A motor's position sensor sits on the tail of its brake and needs a holder that also covers it. Datum: the brake's end face, on the shaft's axis, with z outward.

- The brake has a centring bore, 50 across and 2 deep, and three M3 threads on a 60 mm circle at 30, 150 and 270 degrees.
- A magnet in a carrier 8 across turns with the shaft at 1,450 rpm. Its face is at z = 3.
- The round board is 40 across and 1.6 thick, with two screw holes at ±15. Its magnet side must lie at z = 5.6, centred on the shaft.
- A cable plug enters from one side, square to the line of the board's screws. It needs a 9 × 5 mm opening centred at z = 9.2.

There is 60 mm free behind the brake. The place is closed and dry but warm, and the load is only the board and a tug on its cable. Make 240 a year.

Centring matters most, since the sensor reads a magnet on the shaft. A spigot of 49.8 mm enters the brake's bore 1.8 mm deep, and a 40.2 mm nest round the board shares its axis.

A cup with inner posts and a side opening would need a mould with a slide. At 240 a year I print it in PA12 powder, which forms all of this in one piece.

Two 6 mm posts hang from the roof and end at z = 7.2. The 1.6 mm board screws up against them, so its magnet side lies at 5.6. The posts have 1.8 mm pilot holes for thread-forming screws.

A flange 70 mm across and 4 mm thick takes the three M3 screws. The cup is 52 mm across and 16 mm high, with a 2.5 mm roof. Its wall is about 6 mm thick and has the 9 × 5 mm opening for the plug.

The model, in FreeCAD:

```python
"""Encoder cap."""

import math
import FreeCAD as App
import Part
from FreeCAD import Vector


def circle_of(diameter, angles):
    return [(diameter / 2 * math.cos(math.radians(a)), diameter / 2 * math.sin(math.radians(a))) for a in angles]


def grid(xs, ys):
    return [(x, y) for x in xs for y in ys]


def both(*values):
    return [sign * v for v in values for sign in (-1, 1)]


CLEAR = {3: 3.4, 4: 4.5, 5: 5.5, 6: 6.6, 8: 9, 10: 11, 12: 13.5}
BOARD_T = 1.6
CAP_PILOT = 50
TAIL_SCREWS = circle_of(60, (30, 150, 270))
ENCODER_D, ENCODER_GAP, ENCODER_SCREWS = 40, 5.6, grid([0], both(15))  # the chip stands 1.5 off its magnet
ENCODER_LEAD = ENCODER_GAP + BOARD_T + 2


def rounds(points, diameter, start, end):
    return [Part.makeCylinder(diameter / 2, end - start, Vector(x, y, start)) for x, y in points]


def turned(profile, corner_radius):
    """A round body from (diameter, z), its first corner rounded between the last and second points."""
    (d, z), rest = profile[0], profile[1:]
    x, r = d / 2, corner_radius
    start, end = Vector(x - r, 0, z), Vector(x, 0, z - r)
    middle = Vector(x - r + r * math.sqrt(0.5), 0, z - r + r * math.sqrt(0.5))
    lines = Part.makePolygon([start] + [Vector(d / 2, 0, z) for d, z in rest] + [end])
    arc = Part.Arc(end, middle, start).toShape()
    face = Part.Face(Part.Wire(lines.Edges + [arc]))
    return face.revolve(Vector(0, 0, 0), Vector(0, 0, 1), 360)


nest = ENCODER_D + 0.2
body = turned([(52, 16), (0, 16), (0, 13.5), (nest, 13.5), (nest, 4), (44, 2), (44, -1.8), (CAP_PILOT - 0.2, -1.8), (CAP_PILOT - 0.2, 0), (70, 0), (70, 4), (52, 4)], 2)
body = body.multiFuse(rounds(ENCODER_SCREWS, 6, ENCODER_GAP + BOARD_T, 14)).removeSplitter()

for hole in rounds(ENCODER_SCREWS, 1.8, ENCODER_GAP, 14.5) + rounds(TAIL_SCREWS, CLEAR[3], 0, 4):
    body = body.cut(hole)

# the plug's way to its socket
plug = Part.makeBox(12, 9, 5, Vector(-30, -4.5, ENCODER_LEAD - 2.5))
plug = plug.makeFillet(1, [e for e in plug.Edges if e.BoundBox.XLength > 11])
body = body.cut(plug)

result = body.removeSplitter()
Part.show(result)
```
